Keeps the rollers of a gripper's jaw guide in place. Datum: mid-length, and the jaw's mid-plane.
- The rollers run between a 90° ridge on the jaw, apex 4.05 from the mid-plane, and a parallel grooved rail, 1.5 off.
- Nine rollers, 1.5 x 1.5, on each flank; the outermost centres are 20 apart, as the jaw's load requires.
- Beside the ridge the jaw's side is 2.8 from the mid-plane and the channel wall 4.0.
- The cage rolls 6.35 along the jaw, between stops 27.4 apart that stand in this gap. They begin 2.12 down the ridge's flank from its apex. The inner stop has a 1 mm radius in its corner beside the ridge, which meets an edge 2.95 from the mid-plane 0.2 early.
- The rollers must stay in while the loaded cage is handled and slid in from the end.
- It carries no working load, only the push of a stop when it has crept.
- Greased, 5 to 60 °C.
- 4,000 a year.

Eighteen windows that must hold a roller by a snap call for a springy, slippery plastic, and at 4,000 a year a mould is the sensible way to form them. Acetal suits both.

The cage is a V, 1 mm thick in the 1.5 mm gap, so it clears both tracks by 0.25. Each window is 0.1 larger than its roller, with lips 1.4 apart inside and outside that the 1.5 mm roller snaps past. The feet, from 2.95 to 3.85, fill the gap between jaw and wall and meet the stops. Over these edges the cage is 20.6 long. The radius at the inner stop leaves 27.2 of the 27.4, so there is 6.6 for the 6.35 of travel. A cage 20.8 long would have 6.4, which is too little: from 20 to 60 °C the acetal grows 0.09 over this length and the steel jaw 0.01, so it would touch both stops and skid 0.03 on a full stroke. At 20.6 there is 0.25 to spare at 20 °C and 0.17 at 60 °C. The end windows reach 10.8 from the middle, beyond those edges, so the V alone runs on as a 1.3 mm nose at each end to close them with 0.8 of wall. The noses end 2 down the flank and so pass the stops by 0.12.

The model, in CadQuery:

```python
"""Cage. Origin: on the guide line, at mid-length. The V points to +Z.

The guide line runs along X in the jaw's mid-plane, straight below the ridge's apex.
"""

import math
import cadquery as cq

ROOT2 = math.sqrt(2)
RIDGE_APEX = 4.05
ROLLER_D = 1.5
ROLLER_L = 1.5
ROLLERS, ROLLER_PITCH, ROLLER_START = 9, 2.5, 0.1  # on each flank; start: down the flank from the V's apex
CAGE_L, CAGE_FOOT, CAGE_LIP = 20.6, 2.95, 3.85  # its edge fills the gap between jaw and wall
CAGE_T, CAGE_W, CAGE_TOP = 1, 6.2, 5.35
CAGE_NOSE_L, CAGE_NOSE_LEG = 1.3, 2  # its V runs on past the edges that meet the stops
WINDOW_PLAY, WINDOW_LIP, CAGE_FILLET = 0.1, 0.05, 0.2  # a roller snaps in between an outer and an inner pair of lips
ROLLER_XS = [(k - (ROLLERS - 1) / 2) * ROLLER_PITCH for k in range(ROLLERS)]


def on_flank(down, out):
    """(y, z) from the guide line of a point so far down the ridge's flank from its apex, and so far out from it."""
    return ((down + out) / ROOT2, RIDGE_APEX + (out - down) / ROOT2)


def roller_places():
    """The middles of a cage's rollers, each with Z along its axis and Y toward the raceway."""
    y, z = on_flank(ROLLER_START + ROLLER_L / 2, ROLLER_D / 2)
    return [cq.Location((x, side * y, z), (1, 0, 0), 90 - side * 45) for side in (-1, 1) for x in ROLLER_XS]


def copies(tool, places):
    """The tool's solid at each of the places."""
    return cq.Workplane().newObject([tool.val().moved(place) for place in places])


wall = (ROLLER_D - CAGE_T) / 2
inner = RIDGE_APEX + wall * ROOT2
outer = inner + CAGE_T * ROOT2
r, middle, half = ROLLER_D / 2, ROLLER_START + ROLLER_L / 2, (ROLLER_L + WINDOW_PLAY) / 2

cage = (
    cq.Workplane("YZ")
    .polyline([(0, CAGE_TOP), (outer - CAGE_TOP, CAGE_TOP), (outer - CAGE_LIP, CAGE_LIP), (CAGE_W / 2, CAGE_LIP),
               (CAGE_W / 2, CAGE_FOOT), (inner - CAGE_FOOT, CAGE_FOOT), (0, inner)])
    .mirrorY()
    .extrude(CAGE_L / 2 + CAGE_NOSE_L, both=True)
    .edges(cq.selectors.NearestToPointSelector((0, 0, inner)))
    .fillet(CAGE_FILLET)
)

beside_nose = (
    cq.Workplane("YZ", origin=(CAGE_L / 2, 0, 0))
    .polyline([on_flank(CAGE_NOSE_LEG, 0), (CAGE_W, 0), (CAGE_W, CAGE_LIP), (outer - CAGE_LIP, CAGE_LIP),
               on_flank(CAGE_NOSE_LEG, wall + CAGE_T)])
    .close()
    .extrude(CAGE_NOSE_L)
    .mirror("XZ", union=True)
)
cage = cage.cut(beside_nose).cut(beside_nose.mirror("YZ"))

window = cq.Workplane().box(ROLLER_D - 2 * WINDOW_LIP, ROLLER_D, ROLLER_L + WINDOW_PLAY)
roller_room = cq.Workplane().cylinder(ROLLER_L + WINDOW_PLAY, (ROLLER_D + WINDOW_PLAY) / 2)
cage = cage.cut(copies(window, roller_places())).cut(copies(roller_room, roller_places()))

for way in (-1, 1):  # each window is full width where the mould draws out from behind a pair of lips
    draw = (
        cq.Workplane("YZ")
        .polyline([on_flank(middle + way * down, r + way * out) for down, out in ((0, 0), (half, 0), (half, r), (-r, r))])
        .close()
        .extrude(r + WINDOW_PLAY / 2, both=True)
        .mirror("XZ", union=True)
    )
    cage = cage.cut(copies(draw, [cq.Location((x, 0, 0)) for x in ROLLER_XS]))

result = cage
```
